This is one side of a rack instrument's case, 255 mm deep and 88 mm high, with an identical instrument bolted against it or a rack ear fixed to it. 200 a year, room air.

Datum: x inward from the outer face, y forward from mid-depth, z from mid-height.

- Four cross rails end at x 3 and fill the last 11.5 mm at front and back; M3 screws at y ±119.3, z ±38.
- Two 2 mm covers finish flush at z ±44; M3 screws at x 9.5, y ±76.5.
- A 2 mm circuit board slides in from the front, z 24 to 26, edge at x 3.3.
- Two blocks fixed to it bear at x 6; M3 screws from outside at z 14, y -102.5 and 95.5.
- Ear: M4 threads at y 105.5, z ±14; 92 N each.
- Neighbour: M4 threads at y ±85, z ±14, screws reaching 6 mm in; 55 N each.
- Nothing may stand proud outside.
- Mains and 2 kV inside: this wall can be touched and must be joined to protective earth, whose screw sits in the opposite wall. No lead comes to this one; its only path is through the rails and their screws.

Nearly everything here runs the full depth: two cover seats, a board guide and two rows of threads. That suits an extrusion in 6063, sawn, drilled and anodised, then countersunk and tapped.

The plate is 3 mm, which holds only about four M4 threads. Two ribs, 10 mm wide and 3 mm high at z ±14, bring it to 6 mm and over eight threads. The rib at z 14 also gives the blocks their face at x 6.

The cover ledges are 11 mm wide and 4.5 mm thick, so an M3 tapped through has nine threads. Two small ribs leave a 2.6 mm slot for the 2 mm board and hold 2.7 mm of its edge.

Ledges and ribs are milled away for 12 mm at each end, which lets the 11.5 mm rails bear on the flat plate. The rail and block screws are countersunk from outside so the neighbouring case can lie flat against the wall. Every hole is reached straight.

Anodising insulates: over the countersinks that the rail screws bear on, it would leave this wall's earth to chance. So every countersink and thread here is cut after anodising and left bare, which costs a second visit to the drill; in room air the bare aluminium keeps.

The rest of the path belongs to other pieces. I ask the rails' designer to tap their M3 end threads, 8 mm deep, after anodising, and the opposite wall's designer to cut its countersinks after anodising too: 6.1 mm wide for the four rail screws, 9.2 mm for the earth screw. This wall's earth depends on both. Each finished case must measure 0.1 ohm or less from a bare M4 thread in this wall to the mains inlet's earth pin.

The model, in build123d:

```python
"""Left wall."""

from build123d import *

WIDTH, DEPTH, HEIGHT = 213, 255, 88
WALL = 3
SHEET = 2
PLAY = 0.3
PORT_Y = 8.2
PORT_Z = 6
LEDGE_WIDE, LEDGE_THICK, CUT_BACK = 11, 4.5, 12  # cover ledges, cut back for the rails
RIB_HIGH, RIB_WIDE, RIB_Z, SLOT_RIB = 3, 10, 14, 2  # ribs for the ear's screws and the board slot
COVER_X, COVER_Y = 97, 76.5
M3_CLEAR = 3.4
M3_SINK = 6.1
RAIL_SCREWS = [(y * (DEPTH / 2 - PORT_Y), z * (HEIGHT / 2 - PORT_Z)) for y in (-1, 1) for z in (-1, 1)]
EAR_SCREW = 22  # behind the front; either wall takes the ear
TWIN_HOLES = [(y, z) for y in (-85, 85) for z in (-RIB_Z, RIB_Z)]  # M4 x 12 from inside, clear in the right wall, tapped in the twin's left
HV_PCB = 2
SPACER = 50
CONTROL_Z = 18
HV_Z = CONTROL_Z + SPACER
BLOCK_Y = (25, 223)


def block(x0, y0, x1, y1, mode=Mode.ADD):
    """A rectangle from corner to corner, in the open sketch."""
    with Locations(((x0 + x1) / 2, (y0 + y1) / 2)):
        Rectangle(abs(x1 - x0), abs(y1 - y0), mode=mode)


def wall_section():
    """x inward from the outer face, y along the height from its middle."""
    with BuildSketch() as section:
        block(0, -HEIGHT / 2, WALL, HEIGHT / 2)
        with Locations((WALL + LEDGE_WIDE / 2, 0)), GridLocations(0, HEIGHT - 2 * SHEET - LEDGE_THICK, 1, 2):
            Rectangle(LEDGE_WIDE, LEDGE_THICK)
        with Locations((WALL + RIB_HIGH / 2, 0)), GridLocations(0, 2 * RIB_Z, 1, 2):
            Rectangle(RIB_HIGH, RIB_WIDE)
        with Locations((WALL + RIB_HIGH / 2, HV_Z + HV_PCB / 2 - HEIGHT / 2)), GridLocations(0, HV_PCB + 2 * PLAY + SLOT_RIB, 1, 2):
            Rectangle(RIB_HIGH, SLOT_RIB)
        fillet(section.vertices().filter_by(lambda v: v.X > WALL + 1), 0.4)
    return section.sketch


front = 1
twin_hole = 4

with BuildPart() as wall:
    with BuildSketch(Plane.XZ):
        add(wall_section())
    extrude(amount=DEPTH / 2, both=True)
    with Locations((WALL + LEDGE_WIDE, 0, 0)), GridLocations(0, DEPTH, 1, 2):
        Box(2 * LEDGE_WIDE, 2 * CUT_BACK, HEIGHT, mode=Mode.SUBTRACT)
    # countersinks and threads are cut after anodising and left bare: the rail screws carry this wall's earth
    with Locations(*[Location((0, y, z), (0, -90, 0)) for y, z in RAIL_SCREWS]):
        CounterSinkHole(M3_CLEAR / 2, M3_SINK / 2, WALL, 90)
    with Locations((WIDTH / 2 - COVER_X, 0, 0)), GridLocations(0, 2 * COVER_Y, 1, 2):
        Cylinder(3 / 2, HEIGHT, mode=Mode.SUBTRACT)
    with Locations(*[Location((0, front * (DEPTH / 2 - EAR_SCREW), z), (0, -90, 0)) for z in (-RIB_Z, RIB_Z)]):
        Hole(4 / 2, WALL + RIB_HIGH)
    with Locations(*[Location((0, y, z), (0, -90, 0)) for y, z in TWIN_HOLES]):
        Hole(twin_hole / 2, WALL + RIB_HIGH)
    with Locations(*[Location((0, front * (y - DEPTH / 2), RIB_Z), (0, -90, 0)) for y in BLOCK_Y]):
        CounterSinkHole(M3_CLEAR / 2, M3_SINK / 2, WALL + RIB_HIGH, 90)

result = wall.part
```
